On a gas-cleaning trolley, this line carries cleaned gas from the blower's delivery over a solvent trap to the hose that leads to a glovebox. From the deck's front left corner, with heights from the floor, it starts on an upward-facing joint 532 to the right, 340 back and 880 high, and ends in a downward-facing one 130 to the left, 170 back and 260 high, held by a clip 80 above that; each joint's weld flange, for tube of 40 outside and 36 bore, takes up 22. A tube of 10 with a bore of 8 draws gas off above the first joint, 940 high, and arrives level from the left, 39° toward the front; valves and pipes under the route reach 910, the gas is at most 60 mbar above room pressure, and 60 are needed a year.

Both joints are upright, with the trap's valves between them, so the pipe is an upside-down U: up, slantwise across, and down. Its axis runs at 1040, which leaves 110 between the tube and the highest fitting below.

Because both legs are upright, the U lies in one plane, although it crosses the deck at an angle. It needs two equal bends and no twist between them. Their radius is 60 on tube of 40, bent on a mandrel so that the bore of 36 stays round.

The small tube joins through a hole of 8, equal to its own bore. The hole is in the straight start of the pipe, 38 above the tube's end and 40 below the bend, so it is drilled in round tube and its weld keeps clear of the flange's.

One piece of 304 tube, 40 x 2 and about 1.53 m long, replaces elbows and their welds; at some 2.9 kg it rests on the first joint and the clip.

The part in CadQuery (millimetres):

```python
"""Link pipe."""

import math

import cadquery as cq

TRAP_AT = (200, 335)
TRAP_PORT = 55
TRAP_PLATE_X = 425
TRAP_REFILL_Z = 940  # where the trap draws clean gas from the link pipe
RISER_LEAN = (26, -18)  # of the tube that leads there, away from the hose that bypasses the trap
TUBE_D, BORE = 40, 36
KF_WEB = 3.9
KF_SHORT = 20
KF_END = KF_SHORT + KF_WEB / 2  # from a joint's middle to the tube
BEND_R = 60
LINK_Z, LINK_TOP = 260, 1040
DELIVERY_X, DELIVERY_Y = 532, 340
DELIVERY_JOINT_Z = 880
BESIDE_DECK = -130
LINK_Y = 170
LINK_TAP_D = 8

# The tube starts at the origin
START_Z = DELIVERY_JOINT_Z + KF_END
top = LINK_TOP - START_Z
end = LINK_Z + KF_END - START_Z
dx, dy = BESIDE_DECK - DELIVERY_X, LINK_Y - DELIVERY_Y
run = math.hypot(dx, dy)

# Upright plane through both legs: x along the run, y up
path = (
    cq.Workplane(cq.Plane(origin=(0, 0, 0), xDir=(dx, dy, 0), normal=(dy, -dx, 0)))
    .moveTo(0, 0)
    .lineTo(0, top - BEND_R)
    .tangentArcPoint((BEND_R, top), relative=False)
    .lineTo(run - BEND_R, top)
    .tangentArcPoint((run, top - BEND_R), relative=False)
    .lineTo(run, end)
)
tube = cq.Workplane("XY").circle(TUBE_D / 2).circle(BORE / 2).sweep(path)

# Tap through one wall, towards the knee of the trap's refill tube
LINK_TAP_WAY = (
    TRAP_PLATE_X - 15 + RISER_LEAN[0] - DELIVERY_X,
    TRAP_AT[1] - TRAP_PORT + RISER_LEAN[1] - DELIVERY_Y,
    0,
)
tap = (
    cq.Workplane(cq.Plane(origin=(0, 0, TRAP_REFILL_Z - START_Z), xDir=(0, 0, 1), normal=LINK_TAP_WAY))
    .circle(LINK_TAP_D / 2)
    .extrude(TUBE_D)
)

result = tube.cut(tap)
```
